The front half of a delivery robot's base needs a top cover, over which a laser scanner looks out. Datum: robot centre on the floor, x right, y rearward, in mm.

- It meets the top edge of the side cover at z = 225. That outline is 536 wide at y = -20, and its bowed front reaches y = -346.
- Four M4 standoffs end at z = 228, at (±58, -175) and (±183, -32).
- Nothing may rise above z = 233, where the scanner's view begins, except in its blind quarter, within 45° of straight rearward. There the posts stand, and a wedge-shaped wall is bonded on the cover; the four M4 screws pass through the wall's foot and the cover, with their heads on the foot at z = 234.
- Through it pass the scanner's round 50 mm collar at (0, -298), which is withdrawn downward, posts of 16 at (0, -205) and 10 at (±160, -112), and leads in a 14 mm way at (0, -234).
- Behind it the next cover starts at y = -17.85.
- It is seen, wiped and knocked by shoes and luggage. 100 a year.

A wide, shallow, visible cover at 100 a year suits thermoforming: one simple tool, then a router for the edge and the holes. Polycarbonate takes the knocks, and 3 mm fills the height from the standoffs at 228 to a flat top at 231, which is 2 mm below the scanner's view.

The rim slopes down at 45° over the last 6 mm to meet the side cover. The slope stiffens the edge, and lets the sheet leave its tool without extra draft.

The scanner's hole is 56 mm, 3 mm clear all round, so that the scanner can be drawn out downward without touching the lid. The post holes are 20 and 12 mm, which allows for the scatter of a formed part. The rear edge is cut straight at y = -18, against the next cover.

The model, in FreeCAD:

```python
"""Base lid."""

import math
import FreeCAD as App
import Part
from FreeCAD import Vector

WALL = 3  # formed covers
BASE_PLAN = dict(half=268, widest=-20, front=-346, rear=345, r_side=1000, r_front=560, r_rear=900, r_nose=105, r_tail=120)
BAND_TOP = 225
RAMP_Y = (-14, 13)
LID_Z = 231
SCANNER_Y = -298
SCANNER_COLLAR = 50
SCANNER_PLAY = 3
CLEAR = {3: 3.4, 4: 4.5, 5: 5.5, 6: 6.6, 8: 9, 12: 13}


def both(*points):
    """Each point and its mirror image."""
    return [(side * x, *rest) for x, *rest in points for side in ((1, -1) if x else (1,))]


POST_D = 16
SLIM_POST_D = 10
CABINET_POSTS, SLIM_POSTS = both((0, -205), (140, 180)), both((160, -112))
LID_SCREWS = both((58, -175), (183, -32))
SENSOR_WAY = (0, -234)
SENSOR_WAY_D = 14

DOWN = Vector(0, 0, -1)


def arcs(plan, inset=0.0):
    """Front, nose corner, flank, tail corner and rear of a plan's +x half: centre, radius, first and last angle."""
    r_side, r_front, r_rear = plan["r_side"], plan["r_front"], plan["r_rear"]
    r_nose, r_tail = plan["r_nose"], plan["r_tail"]
    side = Vector(plan["half"] - r_side, plan["widest"], 0)
    front, rear = Vector(0, plan["front"] + r_front, 0), Vector(0, plan["rear"] - r_rear, 0)

    def corner(end, r_end, r, way):
        a, b, span = r_side - r, r_end - r, end - side
        along = (a * a - b * b + span.Length**2) / (2 * span.Length)
        unit = span * (1 / span.Length)
        return side + unit * along + Vector(-unit.y, unit.x, 0) * (way * math.sqrt(a * a - along * along))

    nose, tail = corner(front, r_front, r_nose, -1), corner(rear, r_rear, r_tail, 1)
    turns = [-90, *(math.degrees(math.atan2(v.y, v.x)) for v in (nose - front, nose - side, tail - side, tail - rear)), 90]
    radii = (r_front, r_nose, r_side, r_tail, r_rear)
    return [(c, r - inset, a, b) for c, r, a, b in zip((front, nose, side, tail, rear), radii, turns, turns[1:])]


def on_arc(arc, share):
    centre, radius, first, last = arc
    angle = math.radians(first + (last - first) * share)
    return centre + Vector(radius * math.cos(angle), radius * math.sin(angle), 0)


def mirrored(point):
    return Vector(-point.x, point.y, point.z)


def outline(plan, inset, z):
    """The whole plan as a wire at height z, drawn in by inset."""
    front, *flank, rear = [[on_arc(arc, share) for share in (0, 0.5, 1)] for arc in arcs(plan, inset)]
    left = [[mirrored(p) for p in three[::-1]] for three in flank[::-1]]
    ring = [[mirrored(front[2]), front[0], front[2]], *flank, [rear[0], rear[2], mirrored(rear[0])], *left]
    up = Vector(0, 0, z)
    return Part.Wire([Part.Arc(*[p + up for p in three]).toShape() for three in ring])


def block(x, y, z):
    return Part.makeBox(x[1] - x[0], y[1] - y[0], z[1] - z[0], Vector(x[0], y[0], z[0]))


FAR = 420


def lid_body(inset=0.0):
    """The base's top with its chamfered edge."""
    drop, shift = LID_Z - BAND_TOP + 6, inset * math.sqrt(2)
    low = outline(BASE_PLAN, shift - 6, LID_Z - drop)
    high = outline(BASE_PLAN, drop - 6 + shift - inset, LID_Z - inset)
    return Part.makeLoft([low, high], True, True)


LID_HOLES = [((0, SCANNER_Y), SCANNER_COLLAR + 2 * SCANNER_PLAY), (CABINET_POSTS[0], POST_D + 4), (SENSOR_WAY, SENSOR_WAY_D), *[(at, SLIM_POST_D + 2) for at in SLIM_POSTS]]

lid = lid_body().cut(lid_body(WALL))
lid = lid.common(block((-FAR, FAR), (-FAR, RAMP_Y[0] - 4), (BAND_TOP + 0.1, LID_Z + 1)))
for at, d in LID_HOLES + [(at, CLEAR[4]) for at in LID_SCREWS]:
    lid = lid.cut(Part.makeCylinder(d / 2, WALL + 2, Vector(*at, LID_Z + 1), DOWN))

result = lid
Part.show(result)
```
